Outer wall, on the three free sides, of a dust extractor standing against a blast cabinet's back wall.

- Datum: middle of the housing's width and depth, at its lower edge. x runs to the operator's right, y rearward.
- Inside fit four level plates, 736 x 418, undersides at z 0, 537, 643 and 733.
- Rear door: 640 x 548, centred, from z 2. Its seal bears 12 to 24 inside its outline. A drawer 550 wide and a cartridge of 325 come out between z 42 and 481.
- The door's lock, at x -242, z 276, turns a cam of 40 reach behind the wall.
- Left side: 25 mm pipe at y 0, z 610; tank on M6 at y ±88, z 310 and 510; damper on M8 at y ±140, z 630.
- Fan outlet: left, between the upper two plates, 600 m³/h. Fingers must stay out.
- Dust-tight; 150 a year.

Dust leaks at seams, so all three sides are one sheet of 2 mm S235, laser cut and bent twice. That leaves no seam at the rear corners. It stands 740 wide, 420 deep and 735 high round the plates.

The door opening is 570 x 478. Its edge lies 35 inside the door's outline, 11 beyond the seal's band, and the drawer passes with 10 a side. At the lock, a tongue 40 high reaches 19 into the opening. Without it the 40 mm cam would end 3 short of the edge and hold nothing.

The outlet is 32 upright slots, 8 x 74, cut straight into the wall, so no separate grille is needed. Their 0.0185 m² pass the air at 0.167 / 0.0185 = 9 m/s, and a finger does not fit through.

Tank and damper sit on studs pressed into the sheet, because 2 mm is too thin for a useful thread. The pipe's hole has 0.2 of play.

The part in build123d (millimetres):

```python
"""Extractor shell."""

from math import radians, sin, tan
from build123d import *

W = 1070
SIDE = W / 2
T = 2
ROOF = 1615
DOOR_LAP = 35
EXT_W, EXT_D, EXT_Z = 740, 420, 880
FAN_X = SIDE - EXT_W / 2
DECK_Z = 1523
BLOW_Z = 1490
FILTER_DOOR_Z = 882
FILTER_DOOR_W = 640
FILTER_DOOR_H = 548
LOCK_IN = 78
FILTER_DOOR_X = FAN_X - FILTER_DOOR_W / 2
GUARD_SLOT = 8
OUTLET_H = 74
OUTLET_PITCH = 12
OUTLET_SLOTS = 32
DAMPER_Z = 1510
DAMPER_STUDS = [(x, 0) for x in (-140, 140)]
BLOW_PIPE = 25
TANK_STUDS = [(y, z) for y in (-88, 88) for z in (-100, -300)]
UP = (0, 0, 1)
CUT = Mode.SUBTRACT


def outline(corners):
    """A face through corners (u, v), or (u, v, radius) where one is rounded."""
    if sum(a[0] * b[1] - b[0] * a[1] for a, b in zip(corners, corners[1:] + corners[:1])) < 0:
        corners = corners[::-1]
    points, turns, edges = [Vector(c[:2]) for c in corners], [], []
    for k, (p, corner) in enumerate(zip(points, corners)):
        a, b = ((q - p).normalized() for q in (points[k - 1], points[(k + 1) % len(points)]))
        r, half = corner[2] if len(corner) > 2 else 0, radians(a.get_angle(b)) / 2
        turns.append([p + a * (r / tan(half)), p + (a + b).normalized() * (r / sin(half) - r), p + b * (r / tan(half))] if r else [p])
    for turn, following in zip(turns, turns[1:] + turns[:1]):
        if len(turn) == 3:
            edges.append(Edge.make_three_point_arc(*turn))
        if (following[0] - turn[-1]).length > 1e-6:
            edges.append(Edge.make_line(turn[-1], following[0]))
    return Face(Wire(edges))


def beside(before, p, after, gap):
    """The corner of a parallel path, gap to the left."""
    a, b = ((Vector(v[:2]) - Vector(u[:2])).normalized() for u, v in ((before, p), (p, after)))
    mitre = Vector(UP).cross(a + b) * (gap / (1 + a.dot(b)))
    return p[0] + mitre.X, p[1] + mitre.Y


def inset(corners, gap, r=0):
    return [(*beside(corners[k - 1], p, corners[(k + 1) % len(corners)], gap), r) for k, p in enumerate(corners)]


def folded(path, t=T):
    """The section of a bent sheet, whose metal lies left of the path; a third number is a rolled inner radius."""
    ends = [tuple(2 * u - v for u, v in zip(p[:2], q[:2])) for p, q in ((path[0], path[1]), (path[-1], path[-2]))]
    near, far = [], []
    for a, p, b in zip([ends[0], *path], path, [*path[1:], ends[1]]):
        turn = round((p[0] - a[0]) * (b[1] - p[1]) - (p[1] - a[1]) * (b[0] - p[0]), 3)
        r = p[2] if len(p) > 2 else t
        near.append((*p[:2], r + t * (turn > 0) if turn else 0))
        far.append((*beside(a, p, b, t), r + t * (turn < 0) if turn else 0))
    return outline(near + far[::-1])


def span(u0, v0, u1, v1, r=0):
    return [(u0, v0, r), (u1, v0, r), (u1, v1, r), (u0, v1, r)]


def disc(d):
    return Face(Wire.make_circle(d / 2))


def pad(face, height, plane=Plane.XY, spots=((0, 0),), mode=Mode.ADD, both=False):
    """Extrudes a sketch from a plane, once at each spot."""
    extrude([face.moved(plane.location * Pos(*spot)) for spot in spots], amount=height, both=both, mode=mode)


def pierce(face, plane=Plane.XY, spots=((0, 0),), reach=8):
    """Cuts a sketch through the sheet that lies at a plane."""
    pad(face, 2 * reach, plane.offset(-reach), spots, CUT)


def filter_door_outline():
    return span(0, 0, FILTER_DOOR_W, FILTER_DOOR_H)


half, left = EXT_W / 2, Plane.YZ.offset(-EXT_W / 2).shift_origin((-EXT_W / 2, 0, -EXT_Z))
keeper = outline(span(0, FILTER_DOOR_H / 2 - 20, LOCK_IN - 24, FILTER_DOOR_H / 2 + 20, 6))  # the tongue that the lock's cam turns behind
with BuildPart() as p:
    pad(folded([(half, -EXT_D / 2), (half, EXT_D / 2), (-half, EXT_D / 2), (-half, -EXT_D / 2)]), ROOF - EXT_Z)
    pierce(outline(inset(filter_door_outline(), DOOR_LAP, 10)) - keeper, Plane.XZ.offset(-EXT_D / 2), [(FILTER_DOOR_X - FAN_X, FILTER_DOOR_Z - EXT_Z)])
    with BuildSketch(left), Locations((0, (DECK_Z + ROOF) / 2)):  # fan outlet
        with GridLocations(OUTLET_PITCH, 0, OUTLET_SLOTS, 1):
            SlotOverall(OUTLET_H, GUARD_SLOT, rotation=90)
    extrude(amount=T, mode=CUT)
    pierce(disc(BLOW_PIPE + 0.2), left, [(0, BLOW_Z)])
    pierce(disc(6), left, [(y, BLOW_Z + z) for y, z in TANK_STUDS])
    pierce(disc(8), left, [(y, DAMPER_Z + z) for y, z in DAMPER_STUDS])

result = p.part
```
